A small slide moves a welding torch 20 mm each way against 100 N, and this piece drives it and holds it in place when nobody turns it. The slide's frame has two 10 mm end walls, 90 mm apart inside. One wall holds a bronze bush, 6 mm bore and 10 mm long, which must take the thrust both ways; the other has a plain 8.2 mm hole. The carriage between them is 50 mm long and has an M8 thread right through. Beyond the plain hole sits either an 18 mm tall knob with a set screw or a hollow-shaft motor of 0.2 N m, both with an 8 mm bore. The motor's bore is D-shaped from 5 mm beyond the wall, with its flat 3.02 mm from the axis. Flux dust gets everywhere. Sixty pieces a year.

M8 with its 1.25 mm pitch rises about 3°, so the carriage can't drive it back, and 100 N takes roughly 0.13 N m with the shoulder's friction, inside the motor's 0.2.

The thread runs 90 mm, from wall to wall. At the bush the screw steps down to a 5.95 mm journal. The step bears on the bush's inner face, and a DIN 6799 clip in a 5 mm groove bears on its outer face, so one bush takes both directions. The clip leaves 0.2 mm of end play, which is the price of so simple a bearing.

At the other end the shank stays 8 mm and goes 26 mm past the thread, through the wall and 16 mm into the knob. Its last 12 mm have a flat for the set screw or the motor's hub.

303 resists rust without a coating that would spoil the thread. It is turned from bright bar and threaded on the tailstock.

The model, in build123d:

```python
"""Trim screw."""

from build123d import *

LEAD_IN = 0.5
SLIDE_L = 110
SLIDE_WALL = 10
KNOB_H = 18
TRIM_BUSH = (6, 12, SLIDE_WALL)  # its faces take the thrust of the trim screw's shoulder and clip
CUT = Mode.SUBTRACT


def outline(points, plane=Plane.XY):
    """A polygon. A third number at a corner rounds it, or chamfers it if it is negative."""
    turn = sum(a[0] * b[1] - a[1] * b[0] for a, b in zip(points, [*points[1:], points[0]]))
    with BuildSketch(plane) as sketch:
        Polygon(*[p[:2] for p in (points if turn > 0 else points[::-1])], align=None)
        for x, y, size in (p for p in points if len(p) > 2):
            corner = sketch.vertices().sort_by_distance((x, y, 0))[0]
            fillet(corner, size) if size > 0 else chamfer(corner, -size)
    return sketch.sketch


def about(size, centre=0):
    return centre - size / 2, centre + size / 2


def section(*points):
    """The half section (radius, z) of a piece that is turned about z."""
    return outline(points, Plane.XZ)


def block(xs, ys, zs, mode=Mode.ADD):
    with Locations((xs[0], ys[0], zs[0])):
        Box(xs[1] - xs[0], ys[1] - ys[0], zs[1] - zs[0], align=Align.MIN, mode=mode)


TRIM_SCREW_L = SLIDE_L - SLIDE_WALL + KNOB_H - 2

journal, groove = (TRIM_BUSH[0] - 0.05) / 2, -SLIDE_WALL - 0.1
with BuildPart() as screw:
    revolve(section((0, groove - 3), (journal, groove - 3, -LEAD_IN), (journal, groove - 0.8), (2.5, groove - 0.8), (2.5, groove), (journal, groove),  # DIN 6799 5
                    (journal, 0), (4, 0, -0.4), (4, TRIM_SCREW_L, -LEAD_IN), (0, TRIM_SCREW_L)))
    block((3, 4), about(8), (TRIM_SCREW_L - 12, TRIM_SCREW_L), CUT)

result = screw.part
```
